A drone's leg, a thin-walled aluminium tube of 27 mm, is clamped to the belly by an M5 stud through its middle. It needs a seat above and another below, so that the clamping does not dent it; one design is to serve both places, eight in an aircraft and 1,600 a year. Above, the seat presses on a 2 mm rubber pad in a channel 27 mm wide. Below, a wing nut with a 10 mm base turns against it by hand. A tilted landing may push up to 900 N along the stud. Everything gets wet. The tube should hang as close to the belly as it can.

A flat back for nut or pad and a hollow front for the tube are all it takes. I saw squares of 20 x 20 mm from 4 mm flat bar in 6061, and mill the hollow along the tube with a radius of 13.5 mm, the tube's own.

The hollow is 2.5 mm deep and nearly 16 mm wide. Over 20 mm of length, 900 N then presses on the tube with only about 3 N/mm². Under it 1.5 mm of metal remains, so the seat adds just that to the distance from the belly.

At 20 mm wide it lies freely in the 27 mm channel and can rock on its rubber as the leg springs. The hole is 5.3 mm, clear of the stud.

The part in build123d (millimetres):

```python
"""Leg saddle."""

from build123d import *

CLEAR = {2.2: 2.4, 2.5: 2.9, 3: 3.4, 4: 4.5, 5: 5.3, 6: 6.4}  # clearance holes by thread
LEG_D = 27
SADDLE = (20, 20, 4)
SADDLE_WEB = 1.5
LOW = (Align.CENTER, Align.CENTER, Align.MIN)

with BuildPart() as saddle:
    Box(*SADDLE, align=LOW)
    with Locations((0, 0, SADDLE_WEB + LEG_D / 2)):
        Cylinder(LEG_D / 2, 2 * SADDLE[1], rotation=(90, 0, 0), mode=Mode.SUBTRACT)
    Hole(CLEAR[5] / 2)

result = saddle.part
```
